The plastic shell round a lift motor comes in an upper and a lower half, and both must come off for service. Inside, on each side, a flat former stands square to the shell's length. At the seam a small part must join former and shell. Take the seam as datum: each half is held by one M4 screw, 7 mm above or below it. The shell wall beside the former is flat enough to treat as a plane and runs inward by 8° going away from the former. Each screw pulls with about 100 N, with vibration and damp air. Sixteen in an aircraft, for both sides, come to 960 a year.

Plastic sheet holds no thread, so the block carries both threads and is glued to the former by its side. It is cut from 25.4 x 12.7 mm flat bar in 6061-T6, about 14 mm deep. One sloping saw cut makes the 8° face, and the next piece starts from there.

The glued side measures 25.4 x 14.9 mm. With both screws pulling, 200 N on 378 mm² is about 0.5 MPa of shear. The screws also sit 6.35 mm off the glue, and 200 N x 6.35 mm on a section modulus of 25.4 x 14.9² / 6 = 940 mm³ adds at most about 1.4 MPa of peel at its edge. Both are little for a structural adhesive.

The M4 threads are 9 mm deep and square to the sloping face, so that the screws' heads sit flat on the shell. Their drillings go 11.1 mm deep and stay blind.

The two threads lie evenly about the middle. Turned upside down, the same block therefore fits the other side of the shell, and no left-hand version is needed.

The model, in build123d:

```python
"""Pod cleat 1."""

import math
from functools import cache
from build123d import *

PITCH = {3: 0.5, 4: 0.7, 5: 0.8, 6: 1, 8: 1.25, 10: 1.5, 12: 1.75, 16: 2, 20: 1.5, 22: 1.5}
CLEAT, CLEAT_SCREW_Z, CLEAT_ANGLES = (12.7, 14, 25.4), 7, (8, 0)  # on the formers, for the screws of the pod's halves
UP = 1
DOWN = -1
PLAN = Plane.XY


def sind(angle):
    return math.sin(math.radians(angle))


def cosd(angle):
    return math.cos(math.radians(angle))


def tand(angle):
    return math.tan(math.radians(angle))


def outline(points, plane=PLAN, radius=0):
    face = Face(Wire.make_polygon([(a, b, 0) for a, b in points]))
    face = face if face.normal_at().Z > 0 else Face(Wire.make_polygon([(a, b, 0) for a, b in points[::-1]]))
    return plane * (face.fillet_2d(radius, face.vertices()) if radius else face)


@cache
def make_cleat(angle):
    """Its side is bonded on a former; its face at y = 0 follows the skin."""
    (wide, deep, high), lean = CLEAT, CLEAT[0] / 2 * tand(angle)
    with BuildPart() as part:
        extrude(outline([(-wide / 2, -deep), (wide / 2, -deep), (wide / 2, -lean), (-wide / 2, lean)]), amount=high / 2, both=True)
        for up in (UP, DOWN):
            tapped((0, 0, up * CLEAT_SCREW_Z), (-sind(angle), -cosd(angle), 0), 4, 9)
    return part.part


def tapped(at, along, d, depth):
    """A blind thread, drilled three pitches deeper."""
    for size, deep in ((d, depth), (round(d - PITCH[d] + 0.001, 1), depth + 3 * PITCH[d])):
        add(Solid.make_cylinder(size / 2, deep, Plane(at, z_dir=along)), mode=Mode.SUBTRACT)


result = make_cleat(CLEAT_ANGLES[0])
```
